The rear bar of a toy robot's arm hangs from a round stub at the shoulder. The bar has only the front half of the bearing. Design the piece that closes it from behind.

- The stub is 5.8 mm in diameter at its root, 5.5 mm at its end, and 15 mm long. A shoulder stands at its root.
- The bar's half bearing is 17.4 mm long, with a 1.6 mm end wall outside, and starts 0.2 mm from that shoulder. It is split in a plane through the stub's axis.
- Below the bearing the bar has a flat land in the same plane, down to 10.6 mm under the axis. It has two through holes, 2.1 mm in diameter and 6.6 mm deep, 6.8 mm under the axis and 9 mm apart, centred on the bearing.
- The bar swings through 110 degrees and pulls along its length with up to 90 N.
- It must come off for repair, and fit left and right arms. 40,000 a year.

The pull runs along the bar and so lies in the split plane. The cap shares it with the bar and is hardly pushed off, so two small screws are enough. I use 2.6 mm tapping screws, which suit the given holes and can be undone.

The cap is a half round of 9 mm diameter, 17.4 mm long, with half of a 6 mm bore. That leaves 0.2 mm of play at the stub's root, 0.5 mm at its end, and a 1.5 mm wall. The half round holds the stub like a hook, so its wall bends. If the cap took half of the 90 N, the middle of the wall, 3.75 mm behind the axis, would see 45 x 3.75 = 169 N mm. On a section of 17.4 x 1.5² / 6 = 6.5 mm³ that is 26 MPa, and about 32 MPa with the wall's curvature and the direct pull. ABS yields at about 40 MPa, so it will do for such a peak, but with little to spare.

A flat tab, 2.2 mm thick, lies on the bar's land. Round seats of 6.4 mm diameter cut slightly into the half round and make room for 6 mm washers, which spread the screws' load. The half bore faces the mould's opening direction, so no side core is needed. The piece is symmetric end to end and fits both arms.

CAD program (OpenSCAD, mm):

```openscad
// Bar cap.

$fn = 96;

DRAFT = 0.7;
BIG = 2.6;
RUN = 0.2;
EYE_R = 4.5;
CAP_SCREWS = [[72.4, -6.8], [81.4, -6.8]];
CAP_SEAT = 2.2;

CAP = [[68.2, -10.4], [85.6, 0]];   // low and high corner, in x and z
BAR_CAP_X = (CAP[0][0] + CAP[1][0]) / 2;
STUB_D = 5.8;

half = (CAP[1][0] - CAP[0][0]) / 2;
eps = 0.1;

function lean(a, b) = abs(b - a) * tan(DRAFT);

// A cylinder along x, centred on the origin.
module rod_x(d, length) {
    rotate([0, 90, 0])
        cylinder(d = d, h = length, center = true);
}

// A cylinder along y from a to b, at each cap screw.
module at_screws(d, a, b) {
    for (p = CAP_SCREWS)
        translate([p[0] - BAR_CAP_X, a, p[1]])
            rotate([-90, 0, 0])
                cylinder(d = d, h = b - a);
}

// The space the cap fills: flat at y = 0, with drafted ends.
module envelope() {
    translate([0, 0, -12])
        linear_extrude(height = 18)
            polygon([
                [-half, 0], [half, 0],
                [half - lean(0, 6), 6], [-half + lean(0, 6), 6]
            ]);
}

difference() {
    intersection() {
        union() {
            // Eye, with room for the screw heads
            difference() {
                rod_x(2 * EYE_R, 20);
                at_screws(6.4, CAP_SEAT - eps, 6);
            }
            // Screw flange
            translate([-10, -1, CAP[0][1]])
                cube([20, CAP_SEAT + 1, -2 - CAP[0][1]]);
        }
        envelope();
    }
    rod_x(STUB_D + RUN, 22);
    at_screws(BIG + 0.25, -1, CAP_SEAT + 1);
}
```
